- Keeps apart the inner rings of two 20 × 32 × 7 mm ball bearings on the hollow neck shaft of a small robot.
- Datum: upper face of the lower bearing. The upper bearing starts at 10 mm.
- The inner rings are 23.8 mm across outside. Only they may be touched.
- The outer rings are held apart by another ring, 10 mm long with a bore of 29 mm.
- The shaft is 19.98 mm here and grows to 20.00 mm in the last 0.5 mm below the upper bearing.
- At assembly the shaft is pressed into the upper inner ring from above, while the lower inner ring stands on the press. That force must bypass the balls.
- In use: 110 N along the axis, slow turning to and fro, dry.
- One per robot, 100 robots a year.

This ring is a strut for the pressing force: upper inner ring, spacer, lower inner ring, press. Its length therefore has to match the ring between the outer races, and both are faced to 10 mm. A shorter one would send the force through the balls.

The outside is 23.5 mm, just inside the inner rings' 23.8 mm, so it stays off the shields. The bore is 20.1 mm and slides over the shaft with 0.1 mm to spare even where the shaft reaches 20.00 mm.

That leaves a wall of 1.7 mm and a section of π / 4 × (23.5² − 20.1²) = 116 mm². The working load of 110 N causes about 1 MPa, so aluminium 6061-T6 is ample. The ring is turned from tube. Chamfers of 0.3 mm at both ends of the bore help the shaft in.

The model, in build123d:

```python
"""Inner spacer. Stands between the inner rings: with the lower ring on the press's anvil, the post goes in without loading the balls."""

from build123d import *

BREAK = 0.3
BEARING_BORE = 20
SPACER_L = 10
INNER_SPACER_D = 23.5
INNER_SPACER_BORE = BEARING_BORE + 0.1


def turned(*points):
    """A solid of revolution about z from its outline of (radius, z)."""
    with BuildPart() as part:
        with BuildSketch(Plane.XZ):
            Polygon(*points, align=None)
        revolve(axis=Axis.Z)
    return part.part


bore, rim = INNER_SPACER_BORE / 2, INNER_SPACER_D / 2

result = turned((bore + BREAK, 0), (rim, 0), (rim, SPACER_L), (bore + BREAK, SPACER_L), (bore, SPACER_L - BREAK), (bore, BREAK))
```
